Four round legs carry a cabinet that weighs up to 175 kg loaded. Design one that fits all four corners. Heights are measured down from its top, which bears on the cabinet's floor panel; the floor pad, 60 mm across, starts at 150.

Two aprons, 22 mm thick and 50 high, meet it at a right angle, flush with its top. Their ends are flat, 33 mm from the leg's axis, and centred on it. Each has two 8 mm dowels, 13 and 37 mm down, which stick out 17.5 mm. An M6 bolt comes down the axis and reaches 35 mm below the top.

The axis is 55 mm in from the cabinet's rear edge, and a 15 mm skirting has to pass behind. When somebody shoves the cabinet, the foot can catch with 500 N sideways. That makes 3,200 legs a year.

The sideways shove governs. I take 500 N at 150 mm: if the bolt alone holds, with the leg pivoting on an edge 33 mm away, it pulls 2.3 kN. A screw in end grain is poor at that, so the bolt goes into a steel cross dowel, 10 x 20 mm, set 25 mm down. It bears on about 130 mm², or 17 N/mm² along the grain, roughly half of what pine bears.

The leg is turned from pine, 70 mm across, which leaves 20 mm behind it for the skirting. Two milled flats, 33 mm from the axis, are 23 mm wide and so seat the whole apron end.

The cross dowel's hole enters between the flats, where it faces under the cabinet. It passes between the two rows of dowel bores with 2.9 mm to spare. The foot's edge is rounded to 2 mm.

The part in CadQuery (millimetres):

```python
"""Leg."""

import cadquery as cq

LEG_D = 70
LEG_H = 150
LEG_EASE = 2
APRON_H = 50
SEAT = 33  # from the leg's axis to the flat that an apron butts on
APRON_DOWEL_Z = (-13, -37)
BASE_BOLT_HOLE = 7
BARREL_L = 20
BARREL_HOLE = 10.2
BARREL_Z = -25
LEG_BORE = 40
DOWEL_D = 8
GLUED_BORE = 18.5
X, Y, Z = cq.Vector(1, 0, 0), cq.Vector(0, 1, 0), cq.Vector(0, 0, 1)


def spot(point, out):
    """A workplane on a face, with its normal pointing out of it and its x along the leg."""
    return cq.Workplane(cq.Plane(origin=point, xDir=Z, normal=out))


BARREL = spot(Z * BARREL_Z, X + Y)  # on a leg's axis, facing the corner between its aprons

leg = cq.Workplane("XY").circle(LEG_D / 2).extrude(-LEG_H)
leg = leg.faces("<Z").edges().fillet(LEG_EASE)

for out in (X, Y):  # two seats, a quarter turn apart
    seat = spot(out * SEAT, out)
    leg = leg.cut(seat.center(-APRON_H / 2, 0).rect(APRON_H, LEG_D).extrude(LEG_D))
    dowels = spot(out * SEAT, out).pushPoints([(z, 0) for z in APRON_DOWEL_Z])
    leg = leg.cut(dowels.circle(DOWEL_D / 2).extrude(-GLUED_BORE))

leg = leg.cut(cq.Workplane("XY").circle(BASE_BOLT_HOLE / 2).extrude(-LEG_BORE))
leg = leg.cut(
    BARREL.workplane(offset=LEG_D / 2).circle(BARREL_HOLE / 2).extrude(-(LEG_D + BARREL_L) / 2)
)

result = leg
```
